The left drive of a walking trainer, with its gearbox, upright motor and circuit board, needs a cover on the side where the patient's leg passes. All sizes are from the wheel's axis at the drive plate's inner face. The plate's outline runs 61 mm behind, 178 mm up at the rear, through a front shoulder 75 mm ahead and 136 mm up, to 101 mm ahead near axle height, and 52 mm down, or 48 mm at the rear. Low at the front its nose runs on to 125 mm ahead, where it pivots in a fork on the frame. The fork starts 101 mm ahead, its top is 28 mm below the axis, and its pin reaches 19 mm inboard. The mechanism reaches 64 mm inboard, and the leg space begins at 83 mm. A post with its rear face 57.5 mm behind takes three M4 screws from the rear, 12 mm inboard, at heights -26, 89 and 157 mm. Their heads must lie flush, as a latch's slide passes 61.5 mm behind, up to 31 mm inboard, at heights 30 to 91 mm. Four lead sockets face forward, 18 mm inboard: M16 at heights 46, 72 and 117 mm, M10 at 95 mm. It is wiped daily, and 80 are made a year.

At 80 a year an injection mould does not pay, so the cover is vacuum-formed from ABS over a male tool and drilled in a jig. The walls are about 3 mm.

It is one open shell, 82 mm deep, which clears the mechanism and stays 1 mm short of the leg space. The rim follows the drive plate as far as the front near axle height; below that it turns back to 93 mm ahead, clear of the pivot's fork. The top falls by 9 mm toward the inner face, and the front slants back by about 45 mm over the depth. These two slopes let the shell leave its tool, although the rear wall and the underside are straight. The straight rear wall lies flat on the post, where three countersunk screws hold it.

The slanted front carries the sockets, in three 16.2 mm holes and one of 10.2 mm. Their plugs point forward and inward. The 22 to 26 mm steps in height leave room for the nuts inside.

The model, in CadQuery:

```python
"""Left drive cover. X points forward, Y outward to the wheel, Z up. In the solid, y = 0 is the drive plate's inner face and z = 0 the floor; the wheel's axis is at x = -201, z = 110.
PLATE_Y, COVER_Y, COVER_SCREW_Y and PLUG_Y count from the trainer's middle."""

import math
import cadquery as cq

CLEAR = {2: 2.4, 3: 3.4, 4: 4.5, 5: 5.5, 6: 6.6, 8: 9, 10: 11, 12: 13.5}  # ISO 273 medium
SEAM = 0.5
PLATE_Y = 388
PLATE_REAR = -262
PLATE_LOW = 58
PLATE_HEEL = PLATE_LOW + 4  # the underside rises toward the rear, so that the drive can follow the floor down
PLATE_TOP, PLATE_CREST, PLATE_SHOULDER, PLATE_KNEE = 288, (-194, 281), (-126, 246), (-100, 120)
COVER_Y, COVER_WALL, COVER_FRONT_WALL, COVER_TOP, COVER_CREST, COVER_SHOULDER, COVER_KNEE_Z = 306, 3, 3.2, 279, (-218, 273), (-174, 262), 117
COVER_SCREW_Y, COVER_SCREW_Z = 376, (84, 199, 267)
A_CODED = (12, 16, 1.5, 20, 8.4, (90,), 14.5, 38)
L_CODED = (12, 16, 1.5, 20, 8.4, (20, 160), 17, 43)
SMALL = (8, 10, 0.75, 13, 5.4, (90,), 10, 26)
PLUG_Y = 370
SOCKETS = {"top": (227, A_CODED), "bumper": (205, SMALL), "power": (182, L_CODED), "bus": (156, A_CODED)}  # height above the floor, kind

COVER_DEEP = PLATE_Y - COVER_Y
FRONT_LEAN = (PLATE_KNEE[0] - PLATE_SHOULDER[0]) / (PLATE_SHOULDER[1] - PLATE_KNEE[1])
COVER_KNEE = (COVER_SHOULDER[0] + FRONT_LEAN * (COVER_SHOULDER[1] - COVER_KNEE_Z), COVER_KNEE_Z)
FRONT_DRAFT = (PLATE_KNEE[0] + FRONT_LEAN * (PLATE_KNEE[1] - COVER_KNEE_Z) - COVER_KNEE[0]) / COVER_DEEP
FRONT_WAY = cq.Vector(1, -FRONT_DRAFT, FRONT_LEAN).normalized()
COVER_REAR = PLATE_REAR + SEAM


def plug_seat(z):
    """Where a socket sits on the cover's slanted front."""
    return cq.Vector(PLATE_KNEE[0] - FRONT_LEAN * (z - PLATE_KNEE[1]) + FRONT_DRAFT * (PLUG_Y - PLATE_Y), PLUG_Y - PLATE_Y, z)


def section(w, y, top, crest, shoulder, knee, round_off):
    """The cover's outline at depth y, drawn in by w."""
    front = COVER_FRONT_WALL / FRONT_WAY.x if w else 0
    rear = COVER_REAR + w
    heel = (rear, PLATE_HEEL + w)
    toe = (knee[0] - 8 - 0.88 * front, PLATE_LOW + w)
    bend = (shoulder[0] - front + FRONT_LEAN * w, shoulder[1] - 0.75 * w)
    peak = (rear, top - 1.04 * w)
    wire = (
        cq.Workplane("XY")
        .moveTo(*heel)
        .lineTo(*toe)
        .lineTo(knee[0] - front, knee[1])
        .lineTo(*bend)
        .threePointArc((crest[0], crest[1] - 1.1 * w), peak)
        .close()
        .val()
    )
    face = cq.Face.makeFromWires(wire)
    for (x, z), size in ((heel, 4 - w), (toe, 4 - w), (bend, round_off - w), (peak, 4 - w)):
        vertex = min(face.Vertices(), key=lambda v: math.hypot(v.X - x, v.Y - z))
        face = face.fillet2D(size, [vertex])
    return face.outerWire().moved(cq.Plane.named("XZ", (0, y, 0)).location)


def cover_body(w):
    """The cover's outside (w = 0), or its room."""
    at_rim = section(w, 0, PLATE_TOP, PLATE_CREST, PLATE_SHOULDER, PLATE_KNEE, 22)
    at_face = section(w, -COVER_DEEP, COVER_TOP, COVER_CREST, COVER_SHOULDER, COVER_KNEE, 7)
    body = cq.Workplane(obj=cq.Solid.makeLoft([at_rim, at_face], True))
    if w:
        return body.intersect(cq.Workplane("XZ").rect(1000, 1000).extrude(COVER_DEEP - w, both=True))
    return body.edges("<Y").fillet(COVER_FRONT_WALL)


def make_left_drive_cover():
    cover = cover_body(0).cut(cover_body(COVER_WALL))

    # clearance holes for ISO 10642
    rear_face = cq.Plane(origin=(COVER_REAR, COVER_SCREW_Y - PLATE_Y, 0), xDir=(0, -1, 0), normal=(-1, 0, 0))
    cover = (
        cover.copyWorkplane(cq.Workplane(rear_face))
        .pushPoints([(0, z) for z in COVER_SCREW_Z])
        .cskHole(CLEAR[4], 2 * 1.12 * 4, 90, depth=2 * COVER_WALL)
    )

    for z, kind in SOCKETS.values():
        seat = cq.Plane(origin=plug_seat(z) + FRONT_WAY, normal=FRONT_WAY)
        cover = cover.cut(cq.Workplane(seat).circle((kind[1] + 0.2) / 2).extrude(-(COVER_WALL + 2)))
    return cover


result = make_left_drive_cover()
```
